A narrow tongue hangs down from a frame's rear plate and needs steadying from the side wall. The same piece should hold a small coupling for a gel tube.

Take x to the right and y up from the frame's centre, and z forward from the rear plate's front face, all in mm. The tongue spans x 12 to 28 and has M3 clearance holes at (21, −65) and (21, −74); screws come from behind. The wall's inner face is at x = 112, with M3 clearance holes at y = −55 and −73, z = 8; screws come from outside. The coupling's stem is 5 across and 10 long. It runs along z at (35, −64) and is glued in.

The only working load is the tug of a 4 mm tube. Expect damp and spilled gel. We need 30 a year.

Two screw directions at right angles, an eye and a 90 mm span would take several set-ups to machine. The load is small, so I print the piece in PA12, which stands damp and gel.

The arm is 7 mm thick and lies flat on the tongue. It deepens from about 9 mm beside the eye to 17 mm further along, toward the wall. There a foot 14 mm thick and 30 mm high gives the two side screws room: at z = 8 their 4 mm holes have at least 4 mm of nylon all round.

All four screws go into M3 heat-set inserts, because threads cut in nylon wear when the frame is opened. The eye is a 13 mm boss, 10 mm long to match the stem, with a 5.3 mm bore that leaves room for glue. A thin web, 2.5 mm thick, runs up beside the wall.

CAD program (FreeCAD, mm):

```python
"""Brace. From the rear plate's tongue to the right side plate, with an eye for the gel tube's coupling. Z = 0 is the rear plate's front."""

import math

import FreeCAD as App
import Part
from FreeCAD import Vector

PLATE = 3
INSERT_D = 4
INSERT_HOLE = 6
SIDE_X = 112
BASE_DEPTH, PLATE_GAP = 145, 30
REAR_DEPTH = BASE_DEPTH + PLATE + PLATE_GAP
BRACE_SCREWS, BRACE_FOOT_Y, BRACE_FOOT_DEPTH, BRACE_CLIP = [(21, -65), (21, -74)], (-73, -55), 170, (35, -64)
LUER_STEM = 5
BRACE_EYE_L = 10


def outline(corners, radius):
    """A polygon with round corners; a corner's third number is a radius of its own."""
    points = [Vector(c[0], c[1], 0) for c in corners]
    rounds = []
    for i, (x, y, *own) in enumerate(corners):
        p = points[i]
        r = own[0] if own else radius
        if not r:
            rounds.append((p, None, p))
            continue
        u = (points[i - 1] - p).normalize()
        v = (points[(i + 1) % len(points)] - p).normalize()
        half = u.getAngle(v) / 2
        setback = r / math.tan(half)
        middle = p + (u + v).normalize() * (r / math.sin(half) - r)
        rounds.append((p + u * setback, middle, p + v * setback))
    edges = []
    for (start, middle, end), following in zip(rounds, rounds[1:] + rounds[:1]):
        if middle:
            edges.append(Part.Arc(start, middle, end).toShape())
        edges.append(Part.LineSegment(end, following[0]).toShape())
    return Part.Face(Part.Wire(edges))


def extrude(face, height):
    return face.extrude(Vector(0, 0, height))


def hole(x, y, radius):
    return Part.makeCylinder(radius, BRACE_EYE_L + 2, Vector(x, y, -1))


brace = extrude(outline([(15, -60), (15, -79), (30, -79), (31, -74), (39, -78), (SIDE_X, -79, 0), (SIDE_X, -60, 0), (70, -61), (39, -69), (30, -60)], 1.5), 7)
brace = brace.multiFuse([
    Part.makeCylinder(6.5, BRACE_EYE_L, Vector(*BRACE_CLIP, 0)),
    extrude(outline([(88, -62), (SIDE_X, -62, 0), (SIDE_X, -28, 0), (86, -28)], 2), 2.5),
    extrude(outline([(74, -71), (79, -77), (91, -79), (91, -60), (85, -55)], 1), 12),
    extrude(outline([(SIDE_X - 8, -79), (SIDE_X, -79, 0), (SIDE_X, -49, 0), (SIDE_X - 8, -49)], 1.5), 14),
]).removeSplitter()

brace = brace.cut(hole(*BRACE_CLIP, LUER_STEM / 2 + 0.15))
for x, y in BRACE_SCREWS:
    brace = brace.cut(hole(x, y, INSERT_D / 2))
for y in BRACE_FOOT_Y:
    foot = Vector(SIDE_X - INSERT_HOLE, y, REAR_DEPTH - BRACE_FOOT_DEPTH)
    brace = brace.cut(Part.makeCylinder(INSERT_D / 2, 2 * INSERT_HOLE, foot, Vector(1, 0, 0)))

result = brace.removeSplitter()
Part.show(result)
```
